Design the carrying half of a hot-swap power module's case. x runs right from the middle, y back from the front face, z up.

- Outside: 73.5 wide, 185 long, z 1–40. The bay's floor is z 0.5; its lip must not catch the fan.
- Fan: x −34 to 6, y 0.8–28.8, z 0.5–40.5, corners rounded 3.2.
- Front panel: y 0–0.8, tabs inside both walls, a 2 mm rivet through the right one at y 4.5, z 33; brings a 100 N pull.
- Board bushes: M3 at (28.3, 28), (±28.3, 179.5); M4 earth at (14, 17). The board's card edge runs out at the rear, z 8.7–10.3.
- Latch: rivets y 29.6, z 16 and 23; teeth y 6.3–16.3, z 13.5 and 25.5, through the right wall.
- Cover, 0.8 thick: slides 4 forward. Right hooks at y 47, 120, 170, below z 38.4. Left skirt outside, with 6 x 2 bridges at y 45, 105, 160, z 35. M3 screws: top (32.3, 3.8); sides y 180.6, z 19.
- Fan leads, 1.2 thick: left wall, z 18–23, outside film at x −34.25.
- Earthing comb: x ±12, y 35–44.5.

50,000 yearly.

At 50,000 a year, a progressive die in 0.8 mm galvanised DX51D makes floor, walls and ledges in one piece without paint.

The fan is taller than the case, so the floor is open under it, 39.5 wide. Most of what remains of the front edge turns up as a sill for welding to the front panel. Two skids, 0.5 deep at y 34, ride on the bay's floor and keep the fan level with it, so that it doesn't butt the lip.

The right wall folds inward into ledges at z 38.4–39.2, which the cover's hooks pass under. The left wall stands 0.9 inside the outer width, leaving room for the skirt, and has L slots: the bridges drop in, then slide 4 forward.

A pad pressed 0.8 outward in the left wall leaves 1.6 beside the film for the 1.2 leads. The front ledge has a tapped collar, giving M3 1.8 mm of thread where the bare sheet gives 0.8. The bush holes are countersunk underneath, so the flared bushes end flush.

The model, in CadQuery:

```python
"""Base."""

import math
import cadquery as cq

WIDTH, LENGTH, BOTTOM, TOP = 73.5, 185, 1, 40
T, R = 0.8, 0.8  # sheet and inside bend radius
BEND, RELIEF, PLAY, GAP = T + R, 0.9, 0.05, 0.2  # play between faces that are drawn together, gap between those that slide
RIGHT = WIDTH / 2
LEFT = -RIGHT + T + 2 * PLAY  # the left wall stands inside the cover's skirt
FLOOR, ROOF = BOTTOM + T, TOP - T
LEDGES = [(1, 23, 29.4), (41, 47, 33), (114, 120, 33), (148, 170, 33)]  # from y, to y, inner edge
WALL_NOTCHES = [(0, 47.9), (52, 55.5), (113.1, 120.9), (147.1, 170.9)]
SLIDE = 4
BRIDGE_Z = 35
BRIDGE = (6, 2, 0.7)
BRIDGES = (45, 105, 160)
PAD_AT, PAD = (93, 16.5), (150, 17, 3)  # the left wall's pad, flush with the skirt
PANEL_RIVET = (4.5, 33)
TOP_SCREW, SIDE_SCREW = (32.3, 3.8), (180.6, 19)
SCREW_SINK, RIVET_SINK = (5, 3.2, 120), (3.4, 2.1, 120)  # mouth, hole, cone
COLLAR = 1
SILL, LIP = (6.6, 26.5, 8.5), (-24, 24, 4.6)  # the floor's front and rear flanges: from x, to x, top
SKIDS, SKID, SKID_HEIGHT = [(x, 34) for x in (-20, 20)], (9, 1.6, 0.7), 0.5  # level with the fan's underside
FAN_X = -14
FAN_CUT = (39.5, 30.3)
LATCH_Z = 19.5
TOOTH_Z = 6
TOOTH_FROM = 6.3
TOOTH_TO = 16.3
LATCH_RIVETS = [(29.6, LATCH_Z + dz) for dz in (3.5, -3.5)]
COMB_SLOT = (24.4, 35, 44.5)
BOARD_SCREWS = [(28.3, 28), (-28.3, 179.5), (28.3, 179.5)]
EARTH_STUD = (14, 17)
STANDOFF_SINK = (5.1, 4.2, 90)
EARTH_SINK = (6.4, 5.5, 90)
BUSH_HOLES = [*[(at, STANDOFF_SINK) for at in BOARD_SCREWS], (EARTH_STUD, EARTH_SINK)]


def level(z):
    """A workplane in x and y that faces up."""
    return cq.Workplane("XY", origin=(0, 0, z))


def front(y):
    """A workplane in x and z that faces the user."""
    return cq.Workplane("XZ", origin=(0, y, 0))


def side(x):
    """A workplane in y and z that faces right."""
    return cq.Workplane("YZ", origin=(x, 0, 0))


def span(plane, u0, u1, v0, v1, depth=T):
    """Extrudes a rectangle drawn from its edges."""
    return plane.center((u0 + u1) / 2, (v0 + v1) / 2).rect(abs(u1 - u0), abs(v1 - v0)).extrude(depth)


def elbow(start, end, corner, t=T, r=R):
    """A right-angle bend about the line from start to end, with its outside toward corner."""
    axis = cq.Vector(*end) - cq.Vector(*start)
    inner, outer = r * math.sqrt(0.5), (r + t) * math.sqrt(0.5)
    return (
        cq.Workplane(cq.Plane(start, corner, axis.toTuple()))
        .moveTo(inner, -inner)
        .lineTo(outer, -outer)
        .threePointArc((r + t, 0), (outer, outer))
        .lineTo(inner, inner)
        .threePointArc((r, 0), (inner, -inner))
        .close()
        .extrude(axis.Length)
    )


def countersink(body, at, facing, mouth, hole, cone):
    """Cuts a countersunk hole in the case's sheet."""
    plane = cq.Workplane(cq.Plane(at, normal=facing))
    return body.copyWorkplane(plane).cskHole(hole, mouth, cone, depth=T)


def emboss(plane, at, size, height):
    """A rounded pad that widens at 45 degrees."""
    width, depth, r = size
    outline = cq.Sketch().rect(width, depth).vertices().fillet(r)
    return plane.center(*at).placeSketch(outline).extrude(height, taper=-45)


low, high = BOTTOM + BEND, ROOF - BEND

# floor
bottom = level(BOTTOM)
base = (
    span(bottom, LEFT + BEND, RIGHT - BEND, T + PLAY, LENGTH)
    .cut(span(bottom, FAN_X - FAN_CUT[0] / 2, FAN_X + FAN_CUT[0] / 2, -2, FAN_CUT[1]).edges("|Z").fillet(0.6))
    .cut(span(bottom, -COMB_SLOT[0] / 2, COMB_SLOT[0] / 2, *COMB_SLOT[1:]).edges("|Z").fillet(0.4))
    .cut(span(bottom, 0, SILL[1] + RELIEF, 0, T + BEND + 0.4))
    .union(span(bottom, *SILL[:2], T + BEND, T + 2 * BEND))
    .cut(span(bottom, LIP[0] - RELIEF, LIP[1] + RELIEF, LENGTH - BEND - 0.4, LENGTH))
    .union(span(bottom, *LIP[:2], LENGTH - 2 * BEND, LENGTH - BEND))
)
for at, sink in BUSH_HOLES:
    base = countersink(base, (*at, BOTTOM), (0, 0, -1), *sink)

# skids ride up on the bay's floor, so that the fan doesn't butt its lip
for at in SKIDS:
    base = base.union(emboss(level(BOTTOM - SKID_HEIGHT), at, SKID, SKID_HEIGHT))
    base = base.cut(emboss(level(FLOOR - SKID_HEIGHT), at, SKID, SKID_HEIGHT))

# the sill is spot-welded to the front panel, the lip narrows the gap under the card edge
for (x0, x1, top), y, way in ((SILL, T, -1), (LIP, LENGTH, 1)):
    base = base.union(elbow((x0, y - way * BEND, low), (x1, y - way * BEND, low), (0, way, -1)))
    base = base.union(span(front(y), x0, x1, low, top, way * T))

# right wall, with the slots of the latch teeth and the ledges that carry the cover
wall = span(side(RIGHT), 0, LENGTH, low, ROOF - 0.2, -T)
for y0, y1 in WALL_NOTCHES:
    wall = wall.cut(span(side(RIGHT), y0, y1, high - 0.4, TOP, -T))
for y0, y1, _ in LEDGES:
    wall = wall.union(span(side(RIGHT), y0, y1, low, high, -T))
for way in (1, -1):
    z0, z1 = LATCH_Z + way * (TOOTH_Z - 1.3), LATCH_Z + way * (TOOTH_Z + 0.6)
    wall = wall.cut(span(side(RIGHT), TOOTH_FROM - 0.7, TOOTH_TO + 0.4, z0, z1, -T))
base = base.union(elbow((RIGHT - BEND, T + PLAY, low), (RIGHT - BEND, LENGTH, low), (1, 0, -1))).union(wall)
for y0, y1, edge in LEDGES:
    base = base.union(elbow((RIGHT - BEND, y0, high), (RIGHT - BEND, y1, high), (1, 0, 1)))
    base = base.union(span(level(ROOF), edge, RIGHT - BEND, y0, y1, -T))

# M3 collar down from the ledge
base = base.union(level(ROOF - T).center(*TOP_SCREW).circle((3 + T) / 2).extrude(-COLLAR))
base = base.cut(level(ROOF).center(*TOP_SCREW).circle(1.5).extrude(-(T + COLLAR)))
for y, z in (PANEL_RIVET, *LATCH_RIVETS):
    base = countersink(base, (RIGHT, y, z), (1, 0, 0), *RIVET_SINK)

# left wall, with L slots for the cover's bridges
wall = span(side(LEFT), 0, LENGTH, low, ROOF - 0.5)
for y in BRIDGES:
    start, end, sill = y - BRIDGE[0] / 2 - 0.3, y + BRIDGE[0] / 2 + 0.3 + SLIDE, BRIDGE_Z - BRIDGE[1] / 2 - GAP
    wall = wall.cut(span(side(LEFT), start, end, sill, sill + BRIDGE[1] + 2 * GAP))
    wall = wall.cut(span(side(LEFT), start + SLIDE, end, sill, TOP))
base = base.union(elbow((LEFT + BEND, T + PLAY, low), (LEFT + BEND, LENGTH, low), (-1, 0, -1))).union(wall)
base = base.union(emboss(side(LEFT - T), PAD_AT, PAD, T))
base = base.cut(emboss(side(LEFT), PAD_AT, PAD, T))
for x, way in ((RIGHT, 1), (LEFT, -1)):
    base = countersink(base, (x, *SIDE_SCREW), (way, 0, 0), *SCREW_SINK)

result = base
```
